Rain must not get between a sheet-metal control box and its flat lid. The box is 240 x 315 mm outside with walls 1.52 mm thick; the lid is 244 x 319 mm with 4 mm corner radii and rests on posts that hold it 4.4 mm above the walls' edges. The posts are 9.5 mm across and stand, from the centre, 108.5 mm to each side at 149.5, -37 and -149.5 mm along the length. The folded walls are not perfectly level. Fitters lift the lid for service, and the seal should come away with it. Twelve a year, outdoors, 5 to 45 °C.

The gap is wide and uneven, and the wall's edge is thin, so the seal has to be soft and thick. I use EPDM foam 6 mm thick. In the 4.4 mm gap it is squeezed by 1.6 mm, about a quarter, which leaves travel both ways for walls that are high or low. The posts stop the lid, so nobody can crush the foam by overtightening.

The frame is 10 mm wide and follows the lid's outline. The wall's edge sinks into it some 2 to 4 mm from the outside, so a small misplacement doesn't matter. Round notches of 10 mm diameter clear the posts; at the corner posts they stop 1.5 mm inside the wall.

One adhesive face bonds it to the lid. It is laser-cut in one piece, so there is no joint to leak.

The part in FreeCAD (millimetres):

```python
"""Lid gasket. Soft self-adhesive foam under the lid; the rim of the box sinks into it until the lid meets the posts."""

import math

import FreeCAD as App
import Part
from FreeCAD import Vector

BOX = (240, 315, 102)
LID_POST_D = 9.525
LID_POST_IN = (11.5, 8)
LID_MID_Y = -37
LID_OVER = 2
GASKET = (10, 6, 1.6)  # width, thickness, squeeze
BOTH = (1, -1)


def corners(a, b):
    return [(i * a / 2, j * b / 2) for i in BOTH for j in BOTH]


def centred_box(a, b, height):
    return Part.makeBox(a, b, height, Vector(-a / 2, -b / 2, 0))


LID_POSTS = corners(BOX[0] - 2 * LID_POST_IN[0], BOX[1] - 2 * LID_POST_IN[1]) + [(s * (BOX[0] / 2 - LID_POST_IN[0]), LID_MID_Y) for s in BOTH]

inside = 2 * (LID_OVER - GASKET[0])
part = centred_box(BOX[0] + 2 * LID_OVER, BOX[1] + 2 * LID_OVER, GASKET[1])
part = part.makeFillet(4, [e for e in part.Edges if abs(e.Length - GASKET[1]) < 1e-6])
part = part.cut(centred_box(BOX[0] + inside, BOX[1] + inside, GASKET[1]))
for x, y in LID_POSTS:
    hole = Part.makeCylinder(LID_POST_D / 2 + 0.25, GASKET[1], Vector(x, y, 0))
    # turn the cylinder's seam into the opening, so each post leaves one clean face
    hole.rotate(Vector(x, y, 0), Vector(0, 0, 1), math.degrees(math.atan2(-y, -x)))
    part = part.cut(hole)

result = part
Part.show(result)
```
